Compound gear for the middle of a robot servo's reduction; 50,000 a year. All heights in mm above the deck, distances from the gear's axis.

- Fixed steel pin, 1.2 across. Lower seat, 2.2 across, at 1.85; upper seat at 8.95.
- Input from a moulded pinion with round roots: 8 teeth, module 0.35, 20°, shift +0.4, at 7.525, teeth 5.6 to 8.8.
- Output to a wheel: 32 teeth, module 0.4, 25°, shift -0.3, at 8.0, teeth 1.7 to 5.6.
- A thin wheel turns below, up to 1.4, and reaches to 1.5 from the axis.
- From 5.75 up, a fixed sleeve limits the radius to 6.5.
- In a stall it passes 0.095 N·m, both ways, plus about 10% for friction in the train behind it; about 750 rpm unloaded.

Centres may close by 0.07 through tolerance and cold, and the gear must not bind. Air may be damp.

Stall torque puts 0.095 / 0.0016 = 59 N on the small teeth. Over 3.6 mm of shared face that is 59 / (3.6 x 0.4 x 0.31) = about 130 MPa, or 145 with friction, over twice what acetal bears. PPS-GF40 holds 190 and doesn't swell in damp air, which would close the meshes.

Centres and mates fix 35 teeth for the wheel and 8 for the pinion. The pinion starts at 2.0, which leaves 0.6 over the thin wheel below. The large wheel sits on top, from 6.1 to 8.8, with a tip radius of 6.27.

Binding is the other risk. The wheel's teeth are cut to 0.8 module of addendum, to keep their tips off the round roots of the driving pinion when the centres close. 0.92 module is not enough: of the 0.115 between tip and root, the root's curve takes 0.055 at the tip's corners, so they touch once the centres close by 0.06, short of the 0.07 required, and the gear can bind. At 0.8 module the curve takes 0.075 of 0.157, which leaves about 0.08; the contact ratio is still about 1.17. Both sets of teeth are thinned for backlash.

A ring groove leaves a 1.5 mm web between hub and 1.4 mm rim, so the wheel cools evenly in the mould. One mould half forms teeth and bore together; the pin gate is on the rim band.

The part in CadQuery (millimetres):

```python
"""Second gear. Z = 0 is the pinion's lower end, 2.0 above the deck."""

import math
import cadquery as cq

DRAFT = 0.5
INSIDE_R = 0.4
STAGES = [(0.3, 8, 39, 0.4, 1.25, 20, 0.16), (0.35, 8, 35, 0.4, 1.25, 20, 0.16), (0.4, 8, 32, 0.3, 1.22, 25, 0.2), (0.6, 8, 25, 0.3, 1.2, 25, 0.15)]
PINION_ADDENDUM, ROOT_ROUND = 0.9, 0.4  # in modules
PINION_THINNING = [0.08, 0.08, 0.06, 0.06]  # each pinion's share of the backlash, in modules, which leaves a land on its tips; the wheel takes the rest
WHEEL_ADDENDUM = [1, 0.8, 0.95, 0.95]  # in modules; the shortened tips clear the round roots of the moulded pinions, this gear's even with the centres 0.07 closer
SECOND_Z, SECOND_WHEEL_Z, SECOND_TOP = 22, 26.1, 28.8  # heights from 20 below the deck; the pinion ends clear of the thin wheel's teeth, however the two float
GEAR_HUB_D, GEAR_RIM, GEAR_WEB = 4.2, 1.4, 1.5
SMALL_PIN = (1.2, 10)
PIN_PLAY = 0.03


def root_radius(stage):
    module, _, teeth, shift, dedendum, *_ = STAGES[stage]
    return module * (teeth / 2 - dedendum - shift)


def spur(module, teeth, shift, addendum, dedendum, pressure_angle, thinning):
    """An involute spur gear's section with fully rounded roots, and a tooth on +X."""
    alpha, pitch = math.radians(pressure_angle), module * teeth / 2
    base, root, tip = pitch * math.cos(alpha), pitch + module * (shift - dedendum), pitch + module * (shift + addendum)
    involute = lambda angle: math.tan(angle) - angle
    half = lambda r: (math.pi / 2 + 2 * shift * math.tan(alpha) - thinning) / teeth + involute(alpha) - involute(math.acos(min(base / r, 1)))
    polar = lambda r, angle: (r * math.cos(angle), r * math.sin(angle))
    foot, step = max(base, root + ROOT_ROUND * module), 2 * math.pi / teeth
    r0, r1, r2, r3, r4 = [foot + part * (tip - foot) for part in (0, 0.12, 0.35, 0.65, 1)]
    section = cq.Workplane("XY").moveTo(*polar(foot, -half(foot)))
    for turn in (k * step for k in range(teeth)):
        flank = lambda r, side: polar(r, turn + side * half(r))
        section = (
            section
            .threePointArc(flank(r1, -1), flank(r2, -1))
            .threePointArc(flank(r3, -1), flank(r4, -1))
            .threePointArc(polar(tip, turn), flank(r4, 1))
            .threePointArc(flank(r3, 1), flank(r2, 1))
            .threePointArc(flank(r1, 1), flank(r0, 1))
            .threePointArc(polar(root, turn + step / 2), polar(foot, turn + step - half(foot)))
        )
    return section.close()


def pinion_teeth(stage):
    module, teeth, _, shift, *form, _ = STAGES[stage]
    return spur(module, teeth, shift, PINION_ADDENDUM, *form, PINION_THINNING[stage])


def wheel_teeth(stage):
    module, _, teeth, shift, *form, backlash = STAGES[stage]
    return spur(module, teeth, -shift, WHEEL_ADDENDUM[stage], *form, backlash - PINION_THINNING[stage])


def cored_web(stage, hub_d, face, depth):
    """A ring groove between a wheel's hub and its rim, so that it cools evenly."""
    inner, outer = hub_d / 2, root_radius(stage) - GEAR_RIM
    slope = depth * math.tan(math.radians(6 * DRAFT))
    return (
        cq.Workplane("XZ")
        .polyline([(inner, face), (outer, face), (outer - slope, face - depth), (inner + slope, face - depth)])
        .close()
        .revolve(360, (0, 0, 0), (0, 1, 0))
        .edges("<Z")
        .fillet(INSIDE_R)
    )


wheel, top = SECOND_WHEEL_Z - SECOND_Z, SECOND_TOP - SECOND_Z
pin_bore = SMALL_PIN[0] + PIN_PLAY
result = (
    pinion_teeth(2).extrude(wheel)
    .union(wheel_teeth(1).extrude(top - wheel).translate((0, 0, wheel)))
    .cut(cored_web(1, GEAR_HUB_D, top, top - wheel - GEAR_WEB))
    .faces("<Z")
    .workplane(origin=(0, 0, 0))
    .cskHole(pin_bore, pin_bore + 2 * 0.15, 90)
)
```
